The user folds sheet on our portable brake by pulling up handles that hang from its folding beam. They come off for transport, without tools.

Each handle fits over a steel stub 25.7 mm in diameter and 50 mm long, which points down from the beam's underside. A 6 mm pin passes through the stub 20 mm below that face, parallel to the bend line. A bought plug for a 26 mm bore closes the lower end and adds 3 mm.

Assume up to 260 N on one handle, square to it and to the pin, 350 mm below the beam. The longer the lever, the lighter the work. But when the handle hangs, the nearest edge of the stand is 33 mm behind its axis and 432 mm below the beam, and fingers need 25 mm there. Hands may be wet or gloved. Four per brake, 8,000 a year.

A tube that slips over the stub gives a light lever and needs only one cross hole. Extruding it in 6061 brings eight shallow flutes, 0.5 mm deep, at no extra cost; they help a wet hand.

The length is 410 mm, as long as the stand allows. With its 3 mm plug, the end passes the stand's edge by √(18² + 19²) = 26 mm. Another 10 mm would leave about 20 mm, too little for fingers.

The tube is 30 x 2 mm, so its 26 mm bore has 0.3 mm of play on the stub. It bends most where the stub ends, 300 mm from the hand: 260 x 0.3 = 78 N m. On a section modulus of about 1.1 cm³ that is 71 MPa, against a yield of about 240.

The 6.4 mm pin holes lie parallel to the bend line. There they sit on the tube's neutral axis under the user's pull, and between two flutes, so the pin's head meets smooth tube.

CAD program (build123d, mm):

```python
"""Bending handle, drawn upside down: z = 0 is at the beam's underside, and z runs down to the plugged end."""

from build123d import *

HANDLE_D, HANDLE_LENGTH, TUBE_WALL = 30, 410, 2
HANDLE_BORE = HANDLE_D - 2 * TUBE_WALL
HANDLE_FLUTES, HANDLE_FLUTE_RADIUS, HANDLE_FLUTE_DEPTH = 8, 3, 0.5
STUB_PIN_AT, PIN_HOLE = 20, 6.4
RIGHT = (1, 0, 0)
REAR = (0, 1, 0)


def facing(point, way):
    """A place whose z axis points the given way."""
    return Plane(point, x_dir=REAR if abs(way[0]) == 1 else RIGHT, z_dir=way).location


def handle_section():
    """A tube with shallow flutes for the hand."""
    with BuildSketch() as section:
        Circle(HANDLE_D / 2)
        Circle(HANDLE_BORE / 2, mode=Mode.SUBTRACT)
        with PolarLocations(HANDLE_D / 2 + HANDLE_FLUTE_RADIUS - HANDLE_FLUTE_DEPTH, HANDLE_FLUTES, 180 / HANDLE_FLUTES):
            Circle(HANDLE_FLUTE_RADIUS, mode=Mode.SUBTRACT)
    return section.sketch


with BuildPart() as handle:
    extrude(handle_section(), HANDLE_LENGTH)
    with Locations(facing((0, 0, STUB_PIN_AT), RIGHT)):
        Hole(PIN_HOLE / 2)

result = handle.part
```
